Small brushless motor, rotor on top, 10,000 rpm at most. The part centres the rotor in its bearings and stops it from flying off. Heights are from the motor's mounting face, upward.

- Two ball bearings with 2 mm bores, at -0.6 to 1.9 mm and at 5.1 to 7.6 mm. They must push on by hand.
- Rotor hub: 2 mm bore from 7.6 to 11 mm, with a recess 3.1 mm wide and 0.5 mm deep in its top. It must be held tight and true.
- The rotor pulls up with 0.8 N. Drive torque goes straight from magnets to blades and does not pass through this part.
- An E-clip DIN 6799 1.5, 0.4 mm thick, goes on below the lower bearing, over a 0.2 mm shim, with 0.2 mm of end float.
- Nothing may stand above the hub.
- Damp grass and indoor storage; no maintenance.
- 200,000 a year.

At 200,000 a year, a head upset on wire wastes less steel than turning the part from 3 mm bar. The head is 3 mm across and 0.5 mm thick. It sinks flush into the hub's recess, and the rotor's pull bears on it rather than on the press fit alone. It also sets the depth of pressing, and so the end float.

The shaft is 1.99 mm through the bearings and 2.02 mm in the hub. Bearing bores of this size run from 1.992 to 2.000 mm, so a 2.00 mm shaft could be up to 0.008 mm too big to go in by hand. Its length below 7.8 mm therefore has limits of 1.987 to 1.992 mm, which leave between 0 and 0.013 mm of play in the bores. The larger part starts at 7.8 mm, 0.2 mm inside the hub, so it never reaches a bearing. The clip's groove is 1.5 mm across and 0.45 mm wide, with its upper edge at -0.95 mm. When the rotor lifts, the 0.4 mm clip bears on the groove's lower edge, so that edge sets the float: bearing face, shim, float, then clip put it at -0.6 - 0.2 - 0.2 - 0.4 = -1.4 mm. With the upper edge at -1.0 mm, right below shim and float, the clip's play of 0.45 - 0.4 = 0.05 mm would make the float 0.25 mm. At this weakest section 0.8 N gives 0.8 / 1.77 = 0.5 MPa.

Stainless steel 420 resists damp and can be hardened, here to 50 HRC, before centreless grinding to size. A 0.15 mm chamfer leads it into the bearings.

The model, in OpenSCAD:

```openscad
// Shaft. It is pressed in until its head seats, which sets the rotor's end float.

$fn = 96;

BELL_TOP = 11;
SHAFT = 2;
SHAFT_END = -2.3;
PRESS_SEAT = 7.8;
SHAFT_HEAD = [3, 0.5];
JOURNAL = 1.99;  // limits 1.987 to 1.992, so that the bearings push on by hand
GROOVE = 1.5;
CLIP_GROOVE = 0.45;
CLIP_THICK = 0.4;
SHIM = [3.2, 0.2];
END_FLOAT = 0.2;
BEARING_FLANGE = [6.2, 0.6];
GROOVE_TOP = -BEARING_FLANGE[1] - SHIM[1] - END_FLOAT - CLIP_THICK + CLIP_GROOVE;  // the lifted rotor bears on the groove's lower edge
PRESS = 0.02;
CHAMFER = 0.15;

module shaft() {
    rotate_extrude()
        polygon([
            [0, SHAFT_END],
            [JOURNAL / 2 - CHAMFER, SHAFT_END],
            [JOURNAL / 2, SHAFT_END + CHAMFER],
            [JOURNAL / 2, GROOVE_TOP - CLIP_GROOVE],
            [GROOVE / 2, GROOVE_TOP - CLIP_GROOVE],
            [GROOVE / 2, GROOVE_TOP],
            [JOURNAL / 2, GROOVE_TOP],
            [JOURNAL / 2, PRESS_SEAT],
            [(SHAFT + PRESS) / 2, PRESS_SEAT],
            [(SHAFT + PRESS) / 2, BELL_TOP - SHAFT_HEAD[1]],
            [SHAFT_HEAD[0] / 2, BELL_TOP - SHAFT_HEAD[1]],
            [SHAFT_HEAD[0] / 2, BELL_TOP],
            [0, BELL_TOP]
        ]);
}

shaft();
```
